A service door on a robot's front turns on two of these, one above and one below. Taking the pivot axis as datum, the inner face of the 1.5 mm steel front panel lies 7.5 mm ahead, and 40 mm outboard the panel folds back by 27.5 degrees. The pivot is a 6 mm dowel. Panel and pivot axis lean back by 10.8 degrees from the vertical. When shut, the door's outer face is 9 mm ahead of the axis; its edge flange, 1.5 mm thick, stands 21 mm outboard and ends 9 mm behind the axis. The door must stop at 118 degrees and rest there. Its free edge is 330 mm from the pivot, and someone may lean on it with 50 N. Indoors, 600 a year.

Leaning on the open door is the hard case. The stops push on the door's flange with a lever of only 21 mm about the pivot, so 50 N × 330 / 21 gives nearly 800 N on them, or 400 N for each lug. A lug welded to the flat panel alone would flex the thin sheet.

So the plate runs on past the fold. Its front edge follows the panel for 69 mm and then turns back with it for another 40 mm along the panel's width. Welded on both sides of the fold, it bears on the stiffest line of the front.

It carries the stop as well: a second dowel, 20.6 mm inboard and 13.1 mm behind the pivot, where the flange's free edge arrives at 118 degrees. Both holes are 5.97 mm, a press fit for 6 mm dowels.

The lug is laser-cut from 4.8 mm S235, flat, with no bend. A laser can't hold a press fit, so both holes are cut to 5.5 mm and then reamed to 5.97 mm. The same piece serves at both ends of the door.

The part in OpenSCAD (millimetres):

```openscad
// Hinge lug. Pivot at the origin; it is welded across the front shell's corner fold, which takes the open door's leverage

$fn = 96;

PIN_PRESS = 0.03;

SKIN = 1.52;
PLATE = 4.76;
HALF = 292;
LEAN = 10.8;
FRONT_HALF = 194;
CORNER_BACK = 52;
PANEL_GAP = 2;
DOOR_HALF = 177;
DOOR_DEPTH = 18;
PIVOT_U = -154;
PIVOT_DEPTH = 9;
PIVOT_D = 6;
DOOR_SWING = 118;  // 30 degrees past the dead point, so its weight holds it open

eps = 0.01;

// Where the stop pin stands, from the pivot: the open door's edge flange rests on it.
u = -DOOR_HALF + PANEL_GAP / 2 - PIVOT_U + SKIN / 2;
n = PIVOT_DEPTH - DOOR_DEPTH - PIVOT_D / 2;
door_stop = [
    u * cos(DOOR_SWING) - n * sin(DOOR_SWING),
    u * sin(DOOR_SWING) + n * cos(DOOR_SWING)
];

fold = atan2(CORNER_BACK * cos(LEAN), HALF - FRONT_HALF);
crease = [-FRONT_HALF - PIVOT_U + SKIN * tan(fold / 2), PIVOT_DEPTH - SKIN];
right = door_stop[0] + 9;
back = door_stop[1] - 9;
tail = [crease[0] - 40, crease[1] - 40 * tan(fold)];

// A flat outline with its corners rounded.
module outline(points, r) {
    offset(r = r) offset(delta = -r) polygon(points);
}

// Drills up through the plate.
module holes(places, d, depth) {
    for (p = places)
        translate([p[0], p[1], -eps])
            cylinder(d = d, h = depth + 2 * eps);
}

difference() {
    linear_extrude(PLATE)
        outline([[right, back], [right, crease[1]], crease, tail, [tail[0], back]], 3);
    holes([[0, 0], door_stop], PIVOT_D - PIN_PRESS, PLATE);
}
```
